Please design the main body of a six-legged walking rover, 20 a year. 

Datum: centre line, middle hips, height of the leg joints; y runs rearward.

- Hip brackets bolt to the sides, 23 mm out, at y −145, 0 and 133, each with M2.5 screws at heights −8 and 23. Bracing frames inside take these screws and hang from the top edges by lugs 12.4 mm long overall and 1.2 mm thick.
- End plates at y −160 and 147 have M2.5 screws at (±18, 25.5) and (±8.5, −14); the rear one reaches forward over the rear frame.
- Five circuit boards, 38 mm wide, stand on M2 standoffs at x ±15.5, y −150, −101, −93.5, −48.5, −41, 8, 16.5, 55, 79 and 128, and need air from below.
- Battery boxes 67 and 48 mm long, at y −53.5 and 67, hook on by their 0.5 mm end walls, which pass through the sides at heights 15 to 20 and rise to 23 behind them; a box goes in 3.5 mm low and is then lifted. Their leads come inside.
- Each hip's leads enter through a 10 mm grommet hole at height 27, y −126, 19 and 114, with plugs already fitted.

One hip can push up with 6 N. The top is at height 35. Indoors, dry sand. The shop's tumbler takes 300 mm.

One folded channel gives floor and both walls without joints: 46 mm wide, 58 mm deep, laser-cut from 0.8 mm 5052-H32, which bends well at a radius of one thickness. Six tabs at the ends, bent before the walls, take the end plates' screws with 3.5 mm of metal round each hole.

Large windows behind the battery boxes let the leads through and save mass. The strip left above the longer one is 7 mm deep. If it alone carried a hip's 6 N over half the 58 mm window, it would see 27 MPa, so the windows can stay that large.

The grommet holes open to the top edge through an 8.8 mm mouth, so leads are laid in with their plugs on. The rear notches are 12 mm longer than the others, so that the rear frame can be lowered in and slid back under the tail plate. Two 8 × 42 mm slots under each board let air in. At 307 mm the part is too long for the tumbler, so its edges are brushed.

The part in CadQuery (millimetres):

```python
"""Chassis."""

import cadquery as cq

FRONT_Y, MIDDLE_Y, REAR_Y = -145, 0, 133
HIPS = {
    "front right": (-1, FRONT_Y, -1, 32, 75),
    "front left": (1, FRONT_Y, -1, 72, 75),
    "middle right": (-1, MIDDLE_Y, -1, 32, 50),
    "middle left": (1, MIDDLE_Y, -1, 48, 50),
    "rear right": (-1, REAR_Y, 1, -14, 60),
    "rear left": (1, REAR_Y, 1, -12, 60),
}
SIDES = (-1, 1)
THIN, SKIN, STOUT = 0.5, 0.8, 1.2  # panels, covers and boxes; chassis; brackets
CLEAR = {1.7: 1.9, 2: 2.2, 2.2: 2.4, 2.5: 2.9}  # clearance hole for each screw
WIDE = {2: 2.4, 2.5: 3.2}  # the same, where a bend's scatter comes in
MOUNT_SCREWS = (-8, 23)
HALF, BELLY, TOP = 23, -23, 35
NOSE, TAIL = -160, 147
UPPER_SCREW, LOWER_SCREW = (18, 25.5), (8.5, -14)
PLATE_SCREWS = [(side * x, z) for x, z in (UPPER_SCREW, LOWER_SCREW) for side in SIDES]
TAB = 5  # from the centre of each of these screws to the tab's edge
HOOP_PLAY = 0.1
HOOP_NECK, HOOP_LUG = 6, 2  # of a bracing frame (hoop): a lug on each side of its upright's neck lies in a notch of the wall
HOOP_TOP_W = HOOP_NECK + 2 * (STOUT + HOOP_LUG)
HOOP_RUN = 12  # the rear hoop slides that far back in its notches, under the tail plate's flange
GROMMET_HOLE = 10
GROMMET_BACK, GROMMET_Z = 19, 27  # along y from the hip's screws; height
GROMMET_MOUTH, MOUTH_FLARE = 8.8, 1  # each hole in the walls is open to the top edge, so a hip's leads are laid in with their plugs on
VENT_X, VENT_W, VENT_L = 5.8, 8, 42  # two slots in the floor under each board
FRONT_BOX, REAR_BOX = (-53.5, 67), (67, 48)  # middle, length
HOOK_LOW = 15
HOOK_NECK = 5
HOOK_RISE = 3
HOOK_PLAY = 0.5
WINDOW_LOW, WINDOW_HIGH, WINDOW_IN = -18, 28, 4.5
STANDOFF_X = 15.5
LEG_STANDOFFS, POWER_STANDOFFS, MAIN_STANDOFFS = (-24.5, 24.5), (-22.5, 22.5), (-26.5, 12)  # along each board
BOARDS = {"front": (-125.5, LEG_STANDOFFS), "power": (-71, POWER_STANDOFFS), "middle": (-16.5, LEG_STANDOFFS), "main": (43, MAIN_STANDOFFS), "rear": (103.5, LEG_STANDOFFS)}


def folded(workplane, line, t):
    """Section of a bent sheet. line: its outer face, turning left at each right-angled bend."""
    outer = [cq.Vector(*p) for p in line]
    lefts = [cq.Vector(a.y - b.y, b.x - a.x).normalized() for a, b in zip(outer, outer[1:])]
    bends = [(p + (m + n) * (2 * t), m, n) for p, m, n in zip(outer[1:-1], lefts, lefts[1:])]
    section = workplane.moveTo(outer[0].x, outer[0].y)
    for centre, m, n in bends:
        start = centre - m * (2 * t)
        section = section.lineTo(start.x, start.y).threePointArc(centre - (m + n).normalized() * (2 * t), centre - n * (2 * t))
    section = section.lineTo(outer[-1].x, outer[-1].y)
    corner = outer[-1] + lefts[-1] * t
    section = section.lineTo(corner.x, corner.y)
    for centre, m, n in reversed(bends):
        start = centre - n * t
        section = section.lineTo(start.x, start.y).threePointArc(centre - (m + n).normalized() * t, centre - m * t)
    corner = outer[0] + lefts[0] * t
    return section.lineTo(corner.x, corner.y).close()


def both_sides(half):
    """Points on the +x side, and their mirror images."""
    return [*half, *[(-x, y) for x, y in reversed(half)]]


STANDOFFS = [y + along for y, pair in BOARDS.values() for along in pair]
STATIONS = sorted({(y, way) for _, y, way, *_ in HIPS.values()})

(upper_x, upper_z), (lower_x, lower_z) = UPPER_SCREW, LOWER_SCREW
edge = TOP - GROMMET_Z
mouth = both_sides([(GROMMET_MOUTH / 2, 0), (GROMMET_MOUTH / 2, edge - 3 * MOUTH_FLARE), (GROMMET_MOUTH / 2 + MOUTH_FLARE, edge)])

chassis = folded(
    cq.Workplane("XZ", origin=(0, NOSE + 2 * SKIN, 0)),
    [(-HALF, TOP), (-HALF, BELLY), (HALF, BELLY), (HALF, TOP)],
    SKIN,
).extrude(-(TAIL - NOSE - 4 * SKIN))

# Tabs for the end plates, bent in from the walls and up from the floor
wall_tab = folded(
    cq.Workplane("XY", origin=(0, 0, upper_z)), [(HALF, -TAB), (HALF, 0), (upper_x - TAB, 0)], SKIN
).extrude(TAB, both=True)
floor_tab = folded(
    cq.Workplane("YZ"), [(-TAB, BELLY), (0, BELLY), (0, lower_z + TAB)], SKIN
).extrude(lower_x + TAB, both=True)
for tab in (wall_tab, wall_tab.mirror("YZ"), floor_tab):
    chassis = chassis.union(tab.translate((0, TAIL, 0)))
    chassis = chassis.union(tab.mirror("XZ").translate((0, NOSE, 0)))
chassis = chassis.cut(
    cq.Workplane("XZ").pushPoints(PLATE_SCREWS).circle(CLEAR[2.5] / 2).extrude(-NOSE + 1, both=True)
)

for y, way in STATIONS:
    screws = (
        cq.Workplane("YZ")
        .pushPoints([(y, z) for z in MOUNT_SCREWS])
        .circle(CLEAR[2.5] / 2)
        .extrude(HALF + 1, both=True)
    )
    grommet = (0, y - way * GROMMET_BACK, GROMMET_Z)
    hole = cq.Workplane("YZ", origin=grommet).circle(GROMMET_HOLE / 2).extrude(HALF + 1, both=True)
    opening = cq.Workplane("YZ", origin=grommet).polyline(mouth).close().extrude(HALF + 1, both=True)
    notch_l = HOOP_TOP_W + 2 * HOOP_PLAY + HOOP_RUN * (y == REAR_Y)
    notch = (
        cq.Workplane("YZ")
        .moveTo(y + HOOP_TOP_W / 2 + HOOP_PLAY - notch_l / 2, TOP - STOUT / 2)
        .rect(notch_l, STOUT)
        .extrude(HALF + 1, both=True)
    )
    chassis = chassis.cut(screws).cut(hole).cut(opening).cut(notch)

for y, length in (FRONT_BOX, REAR_BOX):  # a window and two slots behind each box
    window = (
        cq.Workplane("YZ")
        .moveTo(y, (WINDOW_LOW + WINDOW_HIGH) / 2)
        .rect(length - 2 * WINDOW_IN, WINDOW_HIGH - WINDOW_LOW)
        .extrude(HALF + 1, both=True)
        .edges("|X")
        .fillet(6)
    )
    slot_h = HOOK_NECK + HOOK_RISE + 3 * HOOK_PLAY
    slot_z = HOOK_LOW + HOOK_NECK + HOOK_PLAY - slot_h / 2
    slots = (
        cq.Workplane("YZ")
        .pushPoints([(y + end * (length - THIN) / 2, slot_z) for end in SIDES])
        .rect(THIN + 2 * HOOK_PLAY, slot_h)
        .extrude(HALF + 1, both=True)
    )
    chassis = chassis.cut(window).cut(slots)

standoff_holes = (
    cq.Workplane("XY", origin=(0, 0, BELLY))
    .pushPoints([(side * STANDOFF_X, y) for side in SIDES for y in STANDOFFS])
    .circle(WIDE[2] / 2)
    .extrude(SKIN)
)
vents = (
    cq.Workplane("XY", origin=(0, 0, BELLY))
    .pushPoints([(side * VENT_X, y) for side in SIDES for y, _ in BOARDS.values()])
    .slot2D(VENT_L, VENT_W, 90)
    .extrude(SKIN)
)
chassis = chassis.cut(standoff_holes).cut(vents)

result = chassis
```
